This piece takes a plain tube at one end of a gas adapter, carries the gas on to a gland, and is held by an inch spanner while nuts are tightened. Measure from its tube-end face.

- Tube: 6.35 to 6.48 mm, stops at 8.0.
- Sealing ferrule: 6.9 mm nose, tapering at 14° to the axis, first touches at 2.06 and is then driven inward.
- Tube nut: 7/16-20 UNF female, mouth at 5.8 finger tight, advancing 1.6 more.
- Gland: square tail at 19.2, 8.7 mm outside, bored 5.4 for 1 mm, then 15° down to 4.6. The joint is permanent, gas-tight and free of crevices.
- A sliding nut stops against this piece at 17.0. Its rear opening narrows at 45° from 12.0 to 9.1 mm and must pass over the joint.

Gas is clean, at 350 bar or high vacuum; burst at least 1,400 bar. We need 3,000 a year.

The joint to the gland must be free of crevices, so I choose a square butt weld and 316L, whose low carbon suits it. The end repeats the gland's 8.7 and 5.4 mm. A concave hollow runs from there up to 12 mm at the hexagon, which keeps the joint inside the sliding nut's opening.

The seat is a 20° cone, wider than the ferrule's 14°, so the nose touches first. Touching at 2.06 makes its mouth 8.4 mm. A 6.5 mm socket ends in a shoulder at 8.0.

The full thread ends at 6.9 and runs out into a 9.4 mm neck. The hexagon starts at 10.2, which leaves 2.8 mm beyond the tightened nut. It is 12.7 mm across flats, a common bar that holds the 11.11 mm thread.

Burst where the ferrule seals, taking 9.4 mm outside: 485 MPa x ln(9.4 / 6.9) = 150 MPa, or 1,500 bar. It is turned from drawn hexagon, with thread, seat and socket in one chucking, then electropolished in the passage.

The part in build123d (millimetres):

```python
"""Body."""

from math import radians, tan
from build123d import *

def run(large_d, small_d, angle):
    """Length of a cone between two diameters, at an angle to the axis."""
    return (large_d - small_d) / 2 / tan(radians(angle))


BORE = 4.6  # gas passage
TUBE_BORE = 6.5  # slips over 1/4 in tube to ASTM A269 (6.35, at most 6.48)
CORNER_R = 0.4  # of drawn hexagon bar
HEX_ANGLE = 60  # chamfers of the hexagons, to the axis
WELD_D = 8.7
WELD_LENGTH = 2.2
WELD_BORE, WELD_LAND, WELD_TAPER = 5.4, 1, 15  # thins the wall for one pass and keeps the root clear of the passage
WELD_BORE_DEPTH = WELD_LAND + run(WELD_BORE, BORE, WELD_TAPER)
TUBE_THREAD_D = 11.11
NECK_D, NECK_Z, NECK_R = 9.4, 8.4, 0.5
RUNOUT_ANGLE, RUNOUT_R = 30, 1.5
BODY_AF, BODY_FACE_D, HEX_Z, HEX_LENGTH = 12.7, 12, 10.2, 6.8  # 1/2 in spanner
SEAT_D, SEAT_ANGLE = 8.4, 20
TUBE_SOCKET_DEPTH = 8  # the tube enters 15.2 from the face of the finger-tight nut
THREAD_START = run(TUBE_THREAD_D, NECK_D, 45)
THREAD_END = NECK_Z - run(TUBE_THREAD_D, NECK_D, RUNOUT_ANGLE)
HEX_END = HEX_Z + HEX_LENGTH
BODY_LENGTH = HEX_END + WELD_LENGTH
WELD_RISE = (BODY_FACE_D - WELD_D) / 2
WELD_R = (WELD_RISE**2 + WELD_LENGTH**2) / (2 * WELD_RISE)  # runs out level at the seam


def hexagon(af, face_d, start, end):
    """Drawn hexagon bar, chamfered down to face_d at both ends."""
    drop = run(2 * af, face_d, HEX_ANGLE)
    with BuildPart() as bar:
        with BuildSketch(Plane.XY.offset(start)) as section:
            RegularPolygon(af / 2, 6, major_radius=False)
            fillet(section.vertices(), CORNER_R)
        extrude(amount=end - start)
        with BuildSketch(Plane.XZ):
            Polygon((face_d / 2, start), (af, start), (af, start + drop), align=None)
            Polygon((face_d / 2, end), (af, end - drop), (af, end), align=None)
        revolve(axis=Axis.Z, mode=Mode.SUBTRACT)
    return bar.part


def rim(piece, d, z):
    """The round edge of that diameter at that height."""
    return piece.edges().filter_by(GeomType.CIRCLE).filter_by(lambda e: abs(2 * e.radius - d) + abs(e.arc_center.Z - z) < 0.001)


def weld_bore():
    """The counterbore of a weld end, from the seam at z = 0."""
    with BuildPart() as room:
        with BuildSketch(Plane.XZ):
            Polygon((0, 0), (WELD_BORE / 2, 0), (WELD_BORE / 2, WELD_LAND), (BORE / 2, WELD_BORE_DEPTH), (0, WELD_BORE_DEPTH), align=None)
        revolve(axis=Axis.Z)
    return room.part


with BuildPart() as body:
    add(hexagon(BODY_AF, BODY_FACE_D, HEX_Z, HEX_END))
    with BuildSketch(Plane.XZ):  # thread and neck
        Polygon((0, 0), (NECK_D / 2, 0), (TUBE_THREAD_D / 2, THREAD_START), (TUBE_THREAD_D / 2, THREAD_END),
                (NECK_D / 2, NECK_Z), (NECK_D / 2, HEX_Z), (0, HEX_Z), align=None)
    revolve(axis=Axis.Z)
    fillet(rim(body, NECK_D, HEX_Z), NECK_R)
    fillet(rim(body, NECK_D, NECK_Z), RUNOUT_R)
    with BuildSketch(Plane.XZ):  # weld end
        with BuildLine():
            arc = RadiusArc((BODY_FACE_D / 2, HEX_END), (WELD_D / 2, BODY_LENGTH), WELD_R)
            Polyline(arc @ 1, (0, BODY_LENGTH), (0, HEX_END), arc @ 0)
        make_face()
    revolve(axis=Axis.Z)
    Hole(BORE / 2)
    with Locations(Rot(180, 0, 0)):  # tube socket and ferrule seat
        CounterSinkHole(TUBE_BORE / 2, SEAT_D / 2, TUBE_SOCKET_DEPTH, 2 * SEAT_ANGLE)
    with Locations(Location((0, 0, BODY_LENGTH), (180, 0, 0))):
        add(weld_bore(), mode=Mode.SUBTRACT)

result = body.part
```
